Hold an ultrasonic probe so that a wall can turn its face flat, and bring gel to that face. This is for a drone's inspection arm. Datum: pivot axis and middle plane; s back along the probe, t up, x across, in mm.

- Probe: 15 across from s = -2.5 to 12, then a 12.5 tip to s = -6, which must stand 0.5 proud. Two 2 mm leads leave its side, at s = -0.5 and 1.7.
- Fork: 25.6 between prongs, with M2.5 headless pivot screws that reach in to x = ±8. Behind the pivot it leaves radius 17 between x = ±11.
- The far prong, 7 high, from x = -12.8 to -16, leans 25° below s at rest. The cup may tilt 25°, until the two are parallel.
- Return spring: hooks on at s = 2, t = -18, x = 10.3, and gives 3 N mm at rest, rising to 14 at 25° of tilt.
- Gel: 1 bar, from an M3 hose barb, to run down over the face.

The wall presses with 4 N. Probes get replaced. We build 60 a year.

The gel needs a bent duct and the leads a slot, both close round the probe. Printing in PA12 gives them without cores or plugs.

- A stepped bore stops the probe at s = -2.5, so the tip stands 0.5 mm proud of the cup. A set screw in an M3 insert holds it. The fork leaves only 17 - 12 = 5 mm behind the probe, so to replace it, first unhook the spring, take out both pivot screws and draw the cup forward out of the fork. Start the screws by hand in their old threads when they go back, so that they don't cut new ones.
- The trunnions are 9 mm across and 25 mm wide, with a 2.1 mm pilot. The pivot screws form their own thread over 4.5 mm of nylon and stay put.
- Two webs with 4 mm pegs meet the far prong above and below, and end the tilt at 0° and 25°.
- A slanted inlet leads to a 2 mm nozzle 11 mm above the probe's axis, so gel runs down across the face.
- A horn below carries the return spring's post. At the tip's edge the wall turns the cup with 4 N × 6.25 mm = 25 N mm, 1.8 times the spring's 14 N mm at full tilt, so the face lies flat.

The model, in build123d:

```python
"""Probe cup. X, Y and Z here are the brief's s, t and x."""

import math
from build123d import *

def polar(radius, angle, about=(0, 0)):
    return (about[0] + radius * math.cos(math.radians(angle)), about[1] + radius * math.sin(math.radians(angle)))


INSERT_D = {2: 3, 2.5: 3.5, 3: 4}
INSERT_L, INSERT_HOLE = 4, 5.5
PRINT_GAP = 0.3
CUP_ANGLE = 15
TILT = (-25, 0)
CUP_R, CUP_FACE, CUP_BACK = 10.5, -5.5, 13.5
PROBE_TIP = 12.5
PROBE_D = 15
PROBE_STEP = -2.5
TRUNNION_D, TRUNNION_HALF = 9, 12.5
PIN_PILOT = 2.1
GEL_AT, GEL_LEAN, GEL_RAKE, GEL_BOSS_L, GEL_BOSS_D, GEL_BORE, NOZZLE_RAMP = (-0.5, 11), 70, 16, 5.5, 6.5, 2, 20
HORN_AT, HORN_HALF = (2, -18), 3.5
GRUB_X, GRUB_SEAT = 8, 11.8
LEAD_ANGLE, LEAD_X = 45, (-0.5, 1.7)
PEG_R, PEG_D = 8, 4
FORK_ANGLE = -10
FORK_HALF = 16
PRONG_H = 7
COAX_D = 2
ON_BASE = (Align.CENTER, Align.CENTER, Align.MIN)
UNDER = (Align.CENTER, Align.CENTER, Align.MAX)
GEL_PORT = Pos(*GEL_AT) * Rot(-90 - GEL_LEAN, GEL_RAKE, 0)  # Z runs out along the gel inlet
GRUB_PORT = Pos(GRUB_X, -GRUB_SEAT) * Rot(90, 0, 0)

touch = math.degrees(math.asin((PRONG_H + PEG_D) / 2 / PEG_R))
fork = FORK_ANGLE - CUP_ANGLE
with BuildPart() as cup:
    with BuildSketch(Plane.YZ.offset(CUP_FACE)):
        Circle(CUP_R)
    extrude(amount=CUP_BACK - CUP_FACE)
    fillet(cup.edges().sort_by(Axis.X)[-1], 1.8)
    Cylinder(TRUNNION_D / 2, 2 * TRUNNION_HALF)
    # gel nozzle and its inlet
    with BuildSketch(Plane.YZ.offset(CUP_FACE)):
        SlotCenterPoint((GEL_AT[1] - 1, 0), (GEL_AT[1], 0), 5)
    extrude(amount=GEL_AT[0] - CUP_FACE)
    with Locations(Pos(CUP_FACE, CUP_R) * Rot(0, 0, -NOZZLE_RAMP)):
        Box(2, 5, 6, align=(Align.MAX, Align.MIN, Align.CENTER), mode=Mode.SUBTRACT)
    with Locations(GEL_PORT * Pos(0, 0, -2.5)):
        Cone(GEL_BORE, GEL_BOSS_D / 2, 2.5, align=ON_BASE)
    with Locations(GEL_PORT):
        Cylinder(GEL_BOSS_D / 2, GEL_BOSS_L, align=ON_BASE)
    # horn for the tilt spring
    with BuildSketch():
        Polygon((CUP_FACE, -8), (CUP_FACE, -CUP_R - 1.5), polar(HORN_HALF - 0.1, 215, HORN_AT), polar(HORN_HALF - 0.1, 0, HORN_AT), (HORN_AT[0] + HORN_HALF - 0.1, -8), align=None)
        with Locations(HORN_AT):
            Circle(HORN_HALF)
            Circle(INSERT_D[3] / 2, mode=Mode.SUBTRACT)
    extrude(amount=HORN_HALF, both=True)
    # webs with pegs that meet the far prong at both ends of the tilt
    for peg in (polar(PEG_R, fork - touch - TILT[1]), polar(PEG_R, fork + touch - TILT[0])):
        with BuildSketch():
            SlotCenterPoint((peg[0] / 2, peg[1] / 2), peg, PEG_D + 0.4)
        extrude(amount=PRINT_GAP - TRUNNION_HALF)
        with Locations(peg):
            Cylinder(PEG_D / 2, FORK_HALF - 1, align=UNDER)
    with Locations(GRUB_PORT):
        Cylinder(3.5, INSERT_L, align=UNDER)
        Cylinder(INSERT_D[3] / 2, INSERT_HOLE, align=UNDER, mode=Mode.SUBTRACT)
    with Locations(Plane.YZ.offset(CUP_BACK)):
        CounterBoreHole(PROBE_TIP / 2 + 0.1, PROBE_D / 2 + 0.1, CUP_BACK - PROBE_STEP)
        Cone(PROBE_D / 2, PROBE_D / 2 + 0.4, 0.4, align=UNDER, mode=Mode.SUBTRACT)
    # gel passage from the barb to the nozzle above the probe
    with Locations(GEL_PORT * Pos(0, 0, GEL_BOSS_L)):
        Cylinder(INSERT_D[3] / 2, INSERT_L + 0.5, align=UNDER, mode=Mode.SUBTRACT)
        Cylinder(GEL_BORE / 2 + 0.2, GEL_BOSS_L + 1.2, align=UNDER, mode=Mode.SUBTRACT)
    with BuildSketch(Plane.YZ.offset(CUP_FACE)):
        with Locations((GEL_AT[1], 0)):
            Circle(GEL_BORE / 2)
    extrude(amount=GEL_AT[0] - CUP_FACE, mode=Mode.SUBTRACT)
    Hole(PIN_PILOT / 2)  # the pivot screws form their own thread
    with Locations(Rot(LEAD_ANGLE, 0, 0) * Pos(LEAD_X[0] - 1.5, 0)):  # slot for the probe's leads
        Box(2 * CUP_BACK, COAX_D + 0.8, CUP_R + 1, align=(Align.MIN, Align.CENTER, Align.MIN), mode=Mode.SUBTRACT)

result = cup.part
```
